A drone's spray tank comes with a plain hole where it is filled. This part turns the hole into a filler opening. Heights are from the tank's flat top, z = 0.

- The tank is HDPE, 3 mm thick. The hole is 84 mm across.
- The joint must stay tight for life, with chemicals inside.
- A cap screws on outside: thread 92 x 3. Its skirt reaches 17 mm below the opening's rim, on which its gasket seals.
- A rubber ring, 4 mm thick, lies round the foot, under the cap.
- A sieve basket, 78 mm across, hangs inside by a rim of 82.6 x 1.5 mm. It must not lift the gasket.
- A spout of 60 mm has to enter.
- 2,000 a year.

A lasting joint with an HDPE tank calls for a weld, so the neck is HDPE too. A spigot 83.6 mm across and 2.5 mm long centres it in the hole. The broad shoulder around it is the weld face, and being round the neck can be spun on.

The bore is 80 mm, which passes the sieve and leaves a 6 mm wall under the thread's crests. The neck stands 23 mm high: 17 mm for the cap's skirt, 4 mm for the ring and 2 mm to spare. The lowest 5 mm stay free of thread, as the ring's seat.

In the mouth is a recess of 83 x 1.5 mm. The sieve's rim lies flush in it, and the gasket bears on a flat face. A bevel at the top starts the cap's thread.

Everything is concentric, so the neck is turned from extruded tube. At 2,000 a year that avoids a mould and gives a clean thread and sealing face.

The part in CadQuery (millimetres):

```python
"""Filler neck."""

import cadquery as cq

TANK_SNOUT = 385
NECK_D = 92
NECK_TOP = 408
NECK_PITCH = 3
NECK_BORE = 80
SPIGOT_WALL = 2
SPIGOT_L = 2.5
SPIGOT_PLAY = 0.4
SIEVE_RIM = (82.6, 1.5)


def neck_hole(bore):
    return bore + 2 * SPIGOT_WALL


def neck(thread, pitch, bore, high, seat):
    """Its welded face on z = 0, the spigot below it; seat: the recess for a sieve in its mouth (across, deep)."""
    r, spigot, lead = thread / 2, (neck_hole(bore) - SPIGOT_PLAY) / 2, 0.65 * pitch
    body = (
        cq.Workplane("XZ")
        .polyline([
            (bore / 2, -SPIGOT_L),
            (spigot, -SPIGOT_L),
            (spigot, 0),
            (r, 0),
            (r, high - lead),
            (r - lead, high),
            (bore / 2, high),
        ])
        .close()
        .revolve(360, (0, 0, 0), (0, 1, 0))
    )
    recess = cq.Workplane("XY").workplane(offset=high).circle(seat[0] / 2).extrude(-seat[1])
    return body.cut(recess)


FILLER_NECK = (NECK_D, NECK_PITCH, NECK_BORE, NECK_TOP - TANK_SNOUT, (SIEVE_RIM[0] + 0.4, SIEVE_RIM[1]))

result = neck(*FILLER_NECK)
```
